Chassis plate for a 1.1 kg radio-controlled solar car; we build one. Datum: under the front axle's middle, x left, y rearward. Axles run 10 mm above the plate's top.

M3 screws from below, (x; y):
- roof posts (±95; −49, 49, 164, 279), (0; −49, 115, 316)
- front beam (±58; −7, 22)
- servo (13.9, 21.9, −34.1, −42.1; 37.5)
- rear bearing (34; 261.5, 278.5)
- motor (−40; 231, 298)
- board (±22; 136, 220)
- switch (−106.5; 141, 155)
- aerial (0; 364), on a face rising rearward at 40°

Passing through: tyres 64 × 14, front at (±89, 0), steering about (±75, −7) by up to 31° as the inner wheel and 26° as the outer, rear at (±16, 270); a gear guard, x −28 to −43, y 239 to 292.

A hand leans with 50 N at (36, 178). Shelf space is 520 × 260 mm.

Nearly everything on the car mounts on this one plate, so hole positions matter most, and a single milling job sets them all without special tooling. It also breaks the edges of the outline, windows and large holes by 0.3 mm on both faces, which the model leaves out. 5052-H32 takes a 1.5 mm inside bend.

At 1.5 mm thick, the row of four 30 mm holes at y = 157 leaves 115 mm of metal. The hand's 50 N puts 17 N on the front axle: 17 × 157 / 43 mm³ = 62 MPa, about a third of yield. So the deck can afford 23 such holes, and the ends six more.

The front windows are 74 mm long. A straight tyre needs 61 mm at deck level, and the rest is for steering. The rear window is 68 × 52 mm, with a side bay for the gear guard. The bay stops 23 mm behind the axle, so the motor's stand has deck to rest on.

The tail rises at the aerial's 40°. The nose is bent alike, which stiffens the front edge. Both taper toward their tips.

CAD program (CadQuery, mm):

```python
"""Base plate."""

from math import cos, radians, sin
import cadquery as cq

SIDES = (1, -1)  # left, right
CLEAR = {2: 2.2, 3: 3.2}  # ISO 273 close clearance holes
SHEET, BEND_R = 1.5, 1.5  # all bent pieces
BASE_W, CORNER_Y, CORNER_R = 235, -48, 2
END_ANGLE = 40  # nose and tail are turned up alike
NOSE_Y, NOSE_L, NOSE_ROOT, NOSE_TIP = -56, 48, 206, 56
TAIL_Y, TAIL_L, TAIL_TIP = 328, 60, 68
HOLE_D, HOLE_PITCH, END_HOLE_AT = 30, 41, 18.5
THREE_ACROSS = (-HOLE_PITCH, 0, HOLE_PITCH)
FRONT_ROW_Y = -26
ROW_PITCH = 42
ROWS = [73 + k * ROW_PITCH for k in range(6)]
OUTER_COLUMN, INNER_COLUMN = 66, 22
FRONT_WINDOW_X, FRONT_WINDOW_L, FRONT_WINDOW_R = (62.5, 109), 74, (8, 26, 16)  # corners: inner, outer front, outer rear
REAR_WINDOW_W, REAR_WINDOW_L, REAR_WINDOW_R = 52, 68, 5
GEAR_BAY = (-44, 23)  # the window's bay for gear and skid: its side, and its end behind the axle
POST_X = 95
SIDE_POST_Y = (-49, 49, 164, 279)
CENTRE_POST_Y = (SIDE_POST_Y[0], ROWS[1], 316)
KINGPIN_X, TRAIL = 75, 7
PILLARS = ((-17, 0), (-17, 29))  # from the kingpin: outward, rearward
WHEELBASE = 270
SERVO_L = 40.4
SERVO_AXIS = 10.1
SERVO_Y = 32.5
SERVO_MID = SERVO_AXIS - SERVO_L / 2
SERVO_BLOCK, SERVO_BLOCK_X, SERVO_BLOCK_FEET = (15, 10, 38), 28, 8
TWIN_X = 16
DRIVEN_NOSE = 21
TWIN_NOSE = 14
BEARING_BLOCK = (24, 17, 8)
BEARING_BLOCK_FEET = 17
BEARING_X = (TWIN_X + TWIN_NOSE, -TWIN_X - DRIVEN_NOSE)  # inner faces of bearing block and motor bracket
MOTOR_BRACKET_T = 6
MOTOR_BRACKET_FEET = (-39, 28)
SWITCH_AT = (-97, 148, 32)
SWITCH_BRACKET_FEET = (-7, 7)
FOOT_HOLE_Y = -6.5
BOARD_Y = ROWS[2] + ROW_PITCH / 2
BOARD_HOLES = [(side * INNER_COLUMN, end * ROW_PITCH) for end in SIDES for side in SIDES]
AERIAL_SCREW_AT = 45


def flange_plane(y, angle, way=1):
    """The underside of a flange whose bend starts at y and runs toward way; the plane's y points up the flange."""
    a, outer = radians(angle), BEND_R + SHEET
    return cq.Plane((0, y + way * outer * sin(a), outer * (1 - cos(a))), (way, 0, 0), (0, -way * sin(a), cos(a)))


def bend_zone(y, width, angle, way=1):
    """The bent sheet between the deck and a flange."""
    return (
        cq.Workplane("XZ", origin=(0, y, 0))
        .moveTo(0, SHEET / 2)
        .rect(width, SHEET)
        .revolve(angle, (0, BEND_R + SHEET), (way, BEND_R + SHEET))
    )


SIDE_POSTS = [(side * POST_X, y) for side in SIDES for y in SIDE_POST_Y]
CENTRE_POSTS = [(0, y) for y in CENTRE_POST_Y]
PILLAR_FEET = [(side * (KINGPIN_X + x), y - TRAIL) for side in SIDES for x, y in PILLARS]
SERVO_BLOCKS = [(SERVO_MID + side * SERVO_BLOCK_X, SERVO_Y + SERVO_BLOCK[1] / 2) for side in SIDES]
SERVO_FEET = [(x + side * SERVO_BLOCK_FEET / 2, y) for x, y in SERVO_BLOCKS for side in SIDES]
BEARING_FEET = [(BEARING_X[0] + BEARING_BLOCK[2] / 2, WHEELBASE + end * BEARING_BLOCK_FEET / 2) for end in SIDES]
BEARING_FEET += [(BEARING_X[1] - MOTOR_BRACKET_T / 2, WHEELBASE + y) for y in MOTOR_BRACKET_FEET]
BOARD_FEET = [(x, BOARD_Y + y) for x, y in BOARD_HOLES]
BRACKET_FEET = [(SWITCH_AT[0] - BEND_R - SHEET + FOOT_HOLE_Y, SWITCH_AT[1] - x) for x in SWITCH_BRACKET_FEET]


def front_window():
    """The room that the left tyre sweeps as it steers."""
    (inner, outer), (inner_r, front_r, rear_r) = FRONT_WINDOW_X, FRONT_WINDOW_R
    return (
        cq.Workplane("XY", origin=((inner + outer) / 2, 0, 0))
        .box(outer - inner, FRONT_WINDOW_L, SHEET, centered=(True, True, False))
        .edges("|Z and <X")
        .fillet(inner_r)
        .edges("|Z and >X and <Y")
        .fillet(front_r)
        .edges("|Z and >X and >Y")
        .fillet(rear_r)
    )


def rear_window():
    (side, end), x, y = GEAR_BAY, REAR_WINDOW_W / 2, REAR_WINDOW_L / 2
    return (
        cq.Workplane("XY")
        .polyline([(side, -y), (x, -y), (x, y), (-x, y), (-x, end), (side, end)])
        .close()
        .extrude(SHEET)
        .edges("|Z and (not <X)")
        .fillet(REAR_WINDOW_R)
        .edges("|Z and <X")
        .fillet(CORNER_R)
    )


def base_deck():
    window, rear = front_window(), rear_window()
    half = [(NOSE_ROOT / 2, NOSE_Y), (BASE_W / 2, CORNER_Y), (BASE_W / 2, TAIL_Y)]
    large = [
        *[(x, FRONT_ROW_Y) for x in THREE_ACROSS],
        *[(side * OUTER_COLUMN, y) for side in SIDES for y in ROWS],
        *[(side * INNER_COLUMN, y) for side in SIDES for y in ROWS[:4]],
    ]
    screws = [*SIDE_POSTS, *CENTRE_POSTS, *PILLAR_FEET, *SERVO_FEET, *BEARING_FEET, *BOARD_FEET, *BRACKET_FEET]
    return (
        cq.Workplane("XY")
        .polyline(half + [(-x, y) for x, y in reversed(half)])
        .close()
        .extrude(SHEET)
        .edges("|Z and (not <Y) and (not >Y)")
        .fillet(CORNER_R)
        .cut(window)
        .cut(window.mirror("YZ"))
        .cut(rear.translate((0, WHEELBASE, 0)))
        .pushPoints(large)
        .circle(HOLE_D / 2)
        .cutBlind(SHEET)
        .pushPoints(screws)
        .circle(CLEAR[3] / 2)
        .cutBlind(SHEET)
    )


def end_outline(root, tip, length, screws=()):
    """Nose or tail, from its bend outward."""
    end = (
        cq.Sketch()
        .polygon([(-root / 2, 0), (root / 2, 0), (tip / 2, length), (-tip / 2, length), (-root / 2, 0)])
        .vertices(">Y")
        .fillet(CORNER_R)
        .reset()
        .push([(x, END_HOLE_AT) for x in THREE_ACROSS])
        .circle(HOLE_D / 2, mode="s")
        .reset()
    )
    for y in screws:
        end = end.push([(0, y)]).circle(CLEAR[3] / 2, mode="s").reset()
    return end


def base_ends():
    """Where each bend starts, which way it runs, its width and its flange."""
    return [
        (NOSE_Y, -1, NOSE_ROOT, end_outline(NOSE_ROOT, NOSE_TIP, NOSE_L)),
        (TAIL_Y, 1, BASE_W, end_outline(BASE_W, TAIL_TIP, TAIL_L, [AERIAL_SCREW_AT])),
    ]


plate = base_deck()
for y, way, width, flange in base_ends():
    plate = plate.union(bend_zone(y, width, END_ANGLE, way))
    plate = plate.union(cq.Workplane(flange_plane(y, END_ANGLE, way)).placeSketch(flange).extrude(SHEET))

result = plate
```
